Lower half of the rear electronics bay on a crop-spraying drone; it shuts the bay from below against spray and hosing.

Datum: x from the middle, y rearward, z up from the cover's rim, in mm.

- The cover's rim has its outer faces at y = -78.7 and 89.7, and side walls 1.6 thick centred on x = ±132.75. A 2 mm foam gasket between is squeezed to 1.4.
- Four 4.8 x 19 tapping screws (head 9.1) go up into the cover at (±113, -63) and (±100, 70). At the front pair a deck with its underside at z = 12 must be borne; at the rear pair the cover's bosses end at z = 14.
- A 20 x 60 frame member crosses at y = 40, z = -11.9, its top leaning 15° forward. On it, inside each side wall, sits a 5 mm foam collar, from x = ±127 to ±132, y = 18 to 63 and z = -49 to 25.
- An 18 mm cable bundle passes each side at y = -37.3, z = -32.6, in foam.
- Rails stand at x = ±145, and bolt heads on them reach in to x = ±136.7.
- It goes on from below. Water must run out.
- 400 a year.

The tray needs a close rim, tall screw seats and openings in its sides, all in one weatherproof piece, so I mould it in ASA with 2.5 mm walls and 1° of draft. The rim is 268 x 168.4 mm, which follows the cover and leaves 11 mm to each rail and 2.7 mm to the bolt heads.

The floor lies at z = -60, below member and cables, with its rear edge bevelled. Four hollow wells rise from it to z = 12 at the front, where they bear the deck, and to 14 at the back, where they meet the cover's bosses. Inside they are 11 mm wide, so a screw head goes up to a seat just under the top and a 19 mm screw is enough.

Each side wall has two notches open to the rim, so the tray can be lifted straight up round member and cables. Their sides lean 3°, because the mould shuts on itself there. The member's notch clears its lowest corner by 1 mm, and the foam collar covers the opening round the member from inside. A 3 mm hole drains the level floor.

CAD program (build123d, mm):

```python
"""Rear tray."""

import functools
import math
from build123d import *

CUT, COMMON = Mode.SUBTRACT, Mode.INTERSECT
X = Vector(1, 0, 0)
Z = Vector(0, 0, 1)
SIDES = (1, -1)


def tan(angle):
    return math.tan(math.radians(angle))


WALL = 2.5
DRAFT = 2
ROOT_R, SHUT_OFF = 0.6, 3  # the roots of the wells, and the lean of the notches, where the mould shuts on itself
NOSE_GAP = 1.4
DECK_T = 2
DRAIN_D = 3
REAR_DRAIN = (0, 40)
REAR_TRAY_X = 134
REAR_TRAY_Y = (-78.7, 89.7)
REAR_TRAY_DEEP = 60
REAR_DECK_Z = 12
REAR_SCREWS = [(s * x, y) for s in SIDES for x, y in ((113, -63), (100, 70))]


def mirrored(half):
    """A whole outline from its half at +x."""
    return [*half, *[(-x, *rest) for x, *rest in reversed(half)]]


def outline(points, plane=Plane.XY):
    """A closed sketch through (u, v) corners; a third number rounds that corner."""
    if sum(a[0] * b[1] - a[1] * b[0] for a, b in zip(points, [*points[1:], points[0]])) < 0:
        points = points[::-1]
    face = Face(Wire.make_polygon([p[:2] for p in points]))
    for u, v, *radius in points:
        face = rounded(face, [(u, v)], radius[0]) if radius else face
    return plane * face


def rounded(face, corners, radius):
    for corner in corners:
        face = face.fillet_2d(radius, [face.vertices().sort_by_distance(corner)[0]])
    return face


def turned(points, place=Location(), mode=Mode.ADD):
    """A revolve of (radius, z) corners about the z axis of a place."""
    add(Solid.revolve(outline(points, Plane.XZ), 360, Axis.Z).moved(place), mode=mode)


def posts(points, along, d, length, mode=Mode.ADD):
    add([Solid.make_cylinder(d / 2, length, Plane(p, z_dir=along)) for p in points], mode=mode)


def holes(points, along, d, depth):
    posts(points, along, d, depth, CUT)


def side_cut(a, b):
    """A facet through two (y, z) points, square to the side view."""
    return (0, *a), (0, *b), (1, *a)


def level(z):
    return side_cut((0, z), (1, z))


def faceted(inside, facets, inset=0, paired=()):
    """The convex body round a point, split off by facets of three points; paired facets stand on both sides."""
    solid = Solid.make_box(900, 900, 900, Plane(Vector(inside) - (450, 450, 450)))
    for facet in [*facets, *paired, *[[(-x, y, z) for x, y, z in f] for f in paired]]:
        a, b, c = map(Vector, facet)
        normal = (b - a).cross(c - a).normalized()
        normal *= -1 if normal.dot(Vector(inside) - a) > 0 else 1
        solid = solid.split(Plane(a - normal * inset, z_dir=normal), Keep.BOTTOM)
    return solid


def inset_outline(points, inset):
    """The corners of a polygon, moved in square to its sides."""
    line = [Vector(p[:2]) for p in points]
    hand = math.copysign(1, sum(a.cross(b).Z for a, b in zip(line, [*line[1:], line[0]])))
    normals = [Z.cross(b - a).normalized() * hand for a, b in zip(line, [*line[1:], line[0]])]
    return [tuple(p + (a + b) * inset / (1 + a.dot(b)))[:2] for p, a, b in zip(line, [normals[-1], *normals], normals)]


def drafted(points, z0, z1, inset=0, draft=DRAFT):
    """A wall on a polygon at height z0 that leans in toward z1; with an inset it starts 1 before z0, and with a negative one it grows there too."""
    start = z0 - math.copysign(1 if inset > 0 else inset, z1 - z0)
    rims = [Wire.make_polygon([(*p, z) for p in inset_outline(points, inset + (z - z0) / (z1 - z0) * abs(z1 - z0) * tan(draft))]) for z in (start, z1)]
    skirt = [Face(Wire.make_polygon([a @ 0, a @ 1, b @ 1, b @ 0])) for a, b in zip(rims[0].order_edges(), rims[1].order_edges())]
    return Solid(Shell([*skirt, *map(Face, rims)])).fix()


def shell(body, wall=WALL, rib=None):
    """The wall of a faceted body; rib gives a rib or boss for each side. The hollow corners, outside and in, have a radius of half the wall."""
    r = wall / 2
    add(body(-r).solid().offset_3d([], -r, kind=Kind.ARC))
    rooms = body(wall + r) - [rib(s, r) for s in SIDES] if rib else body(wall + r)
    add([room.offset_3d([], r, kind=Kind.ARC) for room in rooms.solids()], mode=CUT)


def rooted(part, boss):
    """Stands a boss on a part's wall, and rounds its root."""
    add(boss)
    fillet(part.edges(Select.NEW), ROOT_R)


def well(top, deep, inset=0):
    """The section of a tray's screw well; the corner round the screw's head has a radius."""
    return [(0, top - inset), (8 - inset, top - inset, *[ROOT_R] * (inset == WALL)), (8 - inset + deep * tan(1), top - deep), (0, top - deep)]


def notch_corners(span, floor, top):
    flare = (top - floor) * tan(SHUT_OFF)
    return [(span[0], floor, WALL / 2), (span[1], floor, WALL / 2), (span[1] + flare, top), (span[0] - flare, top)]


def tray_notch(span, z, x):
    """A notch in both side walls, open to the rim."""
    return Solid.extrude(outline(notch_corners(span, z, 1), Plane.YZ.offset(-x)), X * 2 * x)


@functools.cache
def rear_tray_body(inset=0):
    with BuildPart() as body:
        add(drafted(mirrored([(REAR_TRAY_X, y) for y in REAR_TRAY_Y[::-1]]), -NOSE_GAP, -70, inset, 1))
        add(faceted((0, 0, -10), [level(-REAR_TRAY_DEEP), side_cut((90, -35), (62, -REAR_TRAY_DEEP))], inset), mode=COMMON)
    return body.part


def rear_well_top(y):
    """The front wells carry the power deck; the rear ones meet the cover's bosses."""
    return REAR_DECK_Z + (DECK_T if y > 0 else 0)


REAR_NOTCHES = [((25, 58.5), -44.5), ((-52, -22), -45)]  # cross member, cables

with BuildPart() as tray:
    shell(rear_tray_body)
    add([tray_notch(*notch, x=REAR_TRAY_X + 1) for notch in REAR_NOTCHES], mode=CUT)
    for x, y in REAR_SCREWS:
        rooted(tray, Solid.revolve(outline(well(rear_well_top(y), 80), Plane.XZ), 360, Axis.Z).moved(Pos(x, y)) & faceted((0, 0, 0), [level(-REAR_TRAY_DEEP), side_cut((90, -35), (62, -REAR_TRAY_DEEP))], WALL / 2))
        turned(well(rear_well_top(y), 80, WALL), Pos(x, y), CUT)
        holes([(x, y, rear_well_top(y))], -Z, 5.2, WALL)
    holes([(*REAR_DRAIN, -REAR_TRAY_DEEP)], Z, DRAIN_D, WALL)

result = tray.part
```
